A rover's suspension crank and its levelling bar are joined by a link on each side, two a year. The ball centres are 205 mm apart. At each ball sits a bought M8 female rod end: its face is 36 mm from the ball's centre, its thread is 18 mm deep, and a 4 mm jam nut locks it. Both rod ends have right-hand threads.

The link works in push and pull, 550 N with the arm loaded. Its length sets how level the body stands, so the fitter must be able to trim it in steps of well under a degree; the crank is 133 mm long. He also needs a way to hold the link while he tightens the nuts. It hangs under the belly among dust and stones.

Each rod end should hold about 14 mm of thread, which puts the link's ends 22 mm from the balls: 205 − 44 = 161 mm long. I turn it from 12 mm 7075 bar and thread M8 over 22 mm at each end. That leaves 4 mm beyond the jam nut for trimming.

Half a turn of a rod end moves it 0.6 mm, or 0.27° at the crank, which is fine enough without a left-hand thread. The M8 thread sees 550 / 36.6 = 15 MPa. As a strut of 205 mm, the 12 mm body would buckle only at about 17 kN. A 4 mm cross hole at the middle takes a pin to hold the rod against the nuts, where the bending of a strut matters little at this margin. Anodising protects it under the belly.

The part in CadQuery (millimetres):

```python
"""Tie rod."""

import cadquery as cq

BAR_Y = 205
ROD_END_L = 36
ROD_D = 12
ROD_THREAD_L = 22
ROD_L = BAR_Y - 2 * (ROD_END_L - 14)


def make_tie_rod():
    """Half a turn of a rod end sets its length by 0.6 mm, or the rocker by 0.3 degrees."""
    end, shoulder = ROD_L / 2, ROD_L / 2 - ROD_THREAD_L
    threads = cq.Workplane("XY").circle(8 / 2).extrude(end, both=True).faces("|Z").edges().chamfer(0.9)
    rod = cq.Workplane("XY").circle(ROD_D / 2).extrude(shoulder, both=True).faces("|Z").edges().chamfer(1)
    hole = cq.Workplane("YZ").circle(4 / 2).extrude(ROD_D, both=True)  # holds it against the jam nuts
    return rod.union(threads).cut(hole)


result = make_tie_rod()
```
